- Closes the gap behind a sliding armoured door if a rotor bursts and the door jumps up.
- Datum: the door's underside, rear edge and centre line.
- Door: 256 mm wide, 11.8 mm thick, with M5 threads in its rear edge at x = −90, 0 and 90, 6 mm above the underside.
- Door shut: it lies on a 12 mm plate whose rear edge is 1 mm forward of the door's. In a burst it lifts by up to 6.2 mm.
- Rails stand at x = ±129. A plate above leaves 16 mm over the underside while the door rolls.
- Door open: the part runs against two rubber buffers, 3 mm high, at x = ±120. A magnet, 1 mm high and 15 mm across, at x = 45 must hold it there. All are centred 7 mm above the underside.
- 400 a year, indoors.

Two jobs set the material: it must hang in the way of fragments, and a magnet must hold it. Mild steel S235 does both. A flat strip is laser cut, drilled, countersunk and zinc plated; no bend is needed.

The strip is 256 × 21.3 × 4 mm. It reaches 10 mm below the door's underside. When it rises by the door's full 6.2 mm, 3.8 mm still overlap the plate, so no straight gap opens to the rear. Its upper edge stands 11.3 mm above the underside, 4.7 mm under the plate above while the door rolls. That is 0.5 mm lower than the door's top, so in a burst the door lands first. An edge at 14 mm would meet the plate after 4 mm, 2.2 mm before the door itself, and the blow would go through the three M5 screws. In class 8.8 they shear at about 3 × 14.2 mm² × 480 MPa = 20 kN; over 1 mm of give that is 20 J, which stops the 6.4 kg door only up to 2.5 m/s. If they sheared, the strip would come off and the gap would be open. With the lower edge they have only the strip's own 0.17 kg to stop, which 20 J do up to 15 m/s.

The screw holes are 6 mm above the underside, in line with the door's threads. Their 11.2 mm countersinks reach 6 + 5.6 = 11.6 mm, so each nicks the upper edge at the rear face, 0.3 mm deep and 3.6 mm wide. Deeper in, the seat is whole all round, and the screws hold as well as without the nick. At the door's own width it runs 1 mm clear of each rail.

The three M5 screws are countersunk. Their heads are 3.1 mm deep and sink fully into the 4 mm strip, so the rear face stays flat and only the buffers touch it. The buffers then keep a gap of 3 − 1 = 2 mm to the magnet, which holds the door without snapping onto it. The strip ends 3.2 mm below the magnet's top and leaves 16% of its face bare, so of some 8 N about 6.7 N stay. That is a tenth of the door's weight, and holds it open on a bench up to 5° out of level.

The part in build123d (millimetres):

```python
"""Door flange, lying on its rear face (z = 0), with its upper edge toward +y and the door at z = 4. The origin is on the door's centre line, 2 mm above its underside and 4 mm behind its rear edge."""

from build123d import *

DOOR_W = 256
SKIRT_T = 4
SKIRT_DROP = 10
SKIRT_TOP = 11.3  # above the door's underside; 0.5 below the door's top, so that in a burst the door lands first
SKIRT_SCREWS = (-90, 0, 90)
UP = (0, 0, 1)
ON = (Align.CENTER, Align.CENTER, Align.MIN)
SUNK_HEAD = 11.2  # ISO 10642 M5

class Holes:
    """Holes of one kind; tap: the thread's pitch; sink: the countersink's diameter."""
    def __init__(self, at, along, d, depth, tap=0, ream=False, sink=0):
        self.at, self.along, self.d, self.depth = at, along, d, depth
        self.tap, self.ream, self.sink = tap, ream, sink


def facing(at, way):
    return Plane(at, z_dir=way).location


def drill(*groups):
    """Drilled holes; a tapped one is plain at its major diameter, over a pilot three pitches deeper."""
    for h in groups:
        with Locations(*[facing(at, h.along) for at in h.at]):
            Cylinder(h.d / 2, h.depth, align=ON, mode=Mode.SUBTRACT)
            if h.tap:
                Cylinder((h.d - h.tap) / 2, h.depth + 3 * h.tap, align=ON, mode=Mode.SUBTRACT)
            if h.sink:
                Cone(h.sink / 2, 0, h.sink / 2, align=ON, mode=Mode.SUBTRACT)


SKIRT_HOLES = [Holes([(x, 4, 0) for x in SKIRT_SCREWS], UP, 5.5, SKIRT_T, sink=SUNK_HEAD)]  # in line with the door's threads; the countersinks nick the upper edge by 0.3
length = DOOR_W
height = SKIRT_DROP + SKIRT_TOP
thickness = SKIRT_T
holes = SKIRT_HOLES

with BuildPart() as p:
    with BuildSketch():
        with Locations((0, -SKIRT_DROP - 2)):  # the lower edge
            RectangleRounded(length, height, 2, align=(Align.CENTER, Align.MIN))
    extrude(amount=thickness)
    drill(*holes)

result = p.part
```
